Thin plastic shells cover a robot's frame, and have no bosses of their own. This piece joins the front shell to a shelf of the frame, at two heights and on both sides: 600 a year.

Measure from the robot's middle plane (across) and from the plane where front and rear shells meet (forward).

- The shelf's upright flange faces forward at 62 mm and ends 153 mm across. It has a 4.5 mm hole at 146 mm across; an M4 screw comes through it from behind.
- The ABS shell is upright here. Its outside follows |x/173|³ + |y/140|³ = 1 in mm (x across, y forward), but draft at the seam then takes x · (y/173) · tan 2° · exp(−(y/60)²) off x: 0.6 to 0.9 mm along this piece. It is 2.9 mm thick.
- Nothing may show on the shell's outside.
- The piece stays on the shell when the screw is undone, and the screw is undone repeatedly in service.
- Load: a 30 N push or pull by hand, taken by one piece alone.

Nothing may show outside, so the block is bonded to the shell. It is ABS like the shell, and one adhesive suits both faces.

It is cut from 10 mm plate by water jet, which gives the curved edge for the shell at no extra cost. A laser would melt and char ABS this thick, and the fumes hold hydrogen cyanide. The block is the same above and below its middle, so turned over it serves the other side.

A foot, 16 mm wide and 10 deep, stands on the flange at 62 mm. From it an arm runs back along the shell to 30 mm from the seam. It starts 154 mm across and so passes the flange's end by 1 mm. The bond is about 42 × 10 mm; 30 N spread over it is 0.07 MPa. The screw lies 20 mm inward of it, so a forward pull can also peel it: 30 × 20 = 600 N·mm on 10 × 42²/6 = 2940 mm³ adds 0.2 MPa. Together that is under 0.3 MPa. A pull up or down is worse, as the bond is only 10 mm high: the same 600 N·mm on 42 × 10²/6 = 700 mm³ is 0.86 MPa, and with the 0.07 MPa still under 1 MPa. A sound bond between ABS faces bears several.

ABS threads would wear in service, so a 5 mm hole through the foot, drilled on edge, takes an M4 threaded insert.

The part in FreeCAD (millimetres):

```python
"""Front body block, drawn with x across, y forward from the seam and z up from its own middle. FRONT and the torso functions have forward as -y."""

import math
import FreeCAD as App
import Part
from FreeCAD import Vector

FRONT = Vector(0, -1, 0)
INSERT_HOLE = 5
BOND = 0.15


def blend(rows, at):
    """The row at this value of the first column, on curves that pass through the given rows and never overshoot them."""
    rates = [[(v - u) / (b[0] - a[0]) for u, v in zip(a, b)] for a, b in zip(rows, rows[1:])]
    slopes = [rates[0], *([2 * p * q / (p + q) if p * q > 0 else 0 for p, q in zip(a, b)] for a, b in zip(rates, rates[1:])), rates[-1]]
    k = max(0, min(len(rows) - 2, sum(row[0] <= at for row in rows) - 1))
    h = rows[k + 1][0] - rows[k][0]
    t = min(max((at - rows[k][0]) / h, 0), 1)
    past = at - rows[k][0] - t * h
    return [(1 + 2 * t) * (1 - t) ** 2 * a + t * (1 - t) ** 2 * h * p + t * t * (3 - 2 * t) * b + t * t * (t - 1) * h * q + past * (q if t else p)
            for a, b, p, q in zip(rows[k], rows[k + 1], slopes[k], slopes[k + 1])][1:]


def oval(a, b, n, turn):
    """A point of the oval with half widths a and b; n is 2 for an ellipse and 3 for a full one."""
    c, s = math.cos(math.radians(turn)), math.sin(math.radians(turn))
    r = (abs(c) ** n + abs(s) ** n) ** (-1 / n)
    return a * r * c, b * r * s


BLOCK_T = 10  # bonded mounting blocks
POST_Y = 50
POST_W = 20
POST_FACE = POST_Y + POST_W / 2
SHELF_T = 2
BODY_MOUNT_X = 146
MOUNT_Y, MOUNT_FOOT = POST_FACE + SHELF_T, 10
TORSO = [(198, 266, 266, 2), (236, 244, 244, 2), (308, 218, 215, 2), (380, 204, 197, 2.1), (500, 190, 170, 2.4), (600, 179, 151, 2.7), (690, 173, 140, 3),
         (1030, 173, 140, 3), (1100, 170, 126, 3), (1170, 161, 106, 3), (1215, 144, 88, 3)]
SHELL_WALL, SHELL_DRAFT = 2.9, 2  # what forming leaves of 4 mm sheet, and the draft at the seam


def torso_skin(z, turn):
    a, b, n = blend(TORSO, z)
    x, y = oval(a, b, n, turn)
    return Vector(x * (1 - y / a * math.tan(math.radians(SHELL_DRAFT)) * math.exp(-(y / 60) ** 2)), -y, z)


def torso_normal(z, turn):
    normal = (torso_skin(z + 1, turn) - torso_skin(z - 1, turn)).cross(torso_skin(z, turn + 0.1) - torso_skin(z, turn - 0.1))
    normal.normalize()
    return normal


def torso_point(z, turn, depth=0.0):
    """A point at this depth under the front half of the skin, so many degrees round from the left seam."""
    normal = torso_normal(z, turn)
    level = Vector(normal.x, normal.y, 0)
    return torso_skin(z, turn) - level * (depth / level.dot(level))


PANEL_LOW = 737
PANEL_TOP = 1040
PANEL_Z = (PANEL_LOW + PANEL_TOP) / 2


def flank_lean(z, turn=16):
    """The angle by which a block is turned about its screw, so that its edge lies flat on the flaring wall."""
    normal = torso_normal(z, turn)
    return round(math.degrees(math.atan2(normal.z, normal.x)), 1)


def wall_line(z, inside, pivot=0, lean=0):
    """The part of the shell's inner face that passes the test, as x and depth from the seam, in a plane that rises by lean from x = pivot at this height."""
    point = lambda z, turn: torso_point(z, turn / 2, SHELL_WALL + BOND * (0.8 if lean else 1 / 3))
    points = [point(z + (point(z, turn).x - pivot) * math.tan(math.radians(lean)), turn) for turn in range(180)]
    return [(pivot + (p.x - pivot) / math.cos(math.radians(lean)), -p.y) for p in points if inside(p.x, -p.y)]


def bonded_block(corners, wall):
    """A block cut from sheet: straight corners, closed by an arc along the wall."""
    corners = [Vector(x, y, -BLOCK_T / 2) for x, y in corners]
    wall = [Vector(x, y, -BLOCK_T / 2) for x, y in wall]
    edges = Part.makePolygon([wall[-1], *corners, wall[0]]).Edges
    arc = Part.Arc(wall[0], wall[len(wall) // 2], wall[-1]).toShape()
    return Part.Face(Part.Wire([*edges, arc])).extrude(Vector(0, 0, BLOCK_T))


z = PANEL_Z
mount_x = BODY_MOUNT_X
hole = INSERT_HOLE

wall = wall_line(z, lambda x, y: 30 < y < MOUNT_Y + MOUNT_FOOT, mount_x, flank_lean(z))
block = bonded_block([(mount_x + 8, MOUNT_Y + MOUNT_FOOT), (mount_x - 8, MOUNT_Y + MOUNT_FOOT), (mount_x - 8, MOUNT_Y), (mount_x + 8, MOUNT_Y), (mount_x + 8, wall[0][1])], wall)
block = block.cut(Part.makeCylinder(hole / 2, MOUNT_FOOT, Vector(mount_x, MOUNT_Y, 0), FRONT * -1))

result = block
Part.show(result)
```
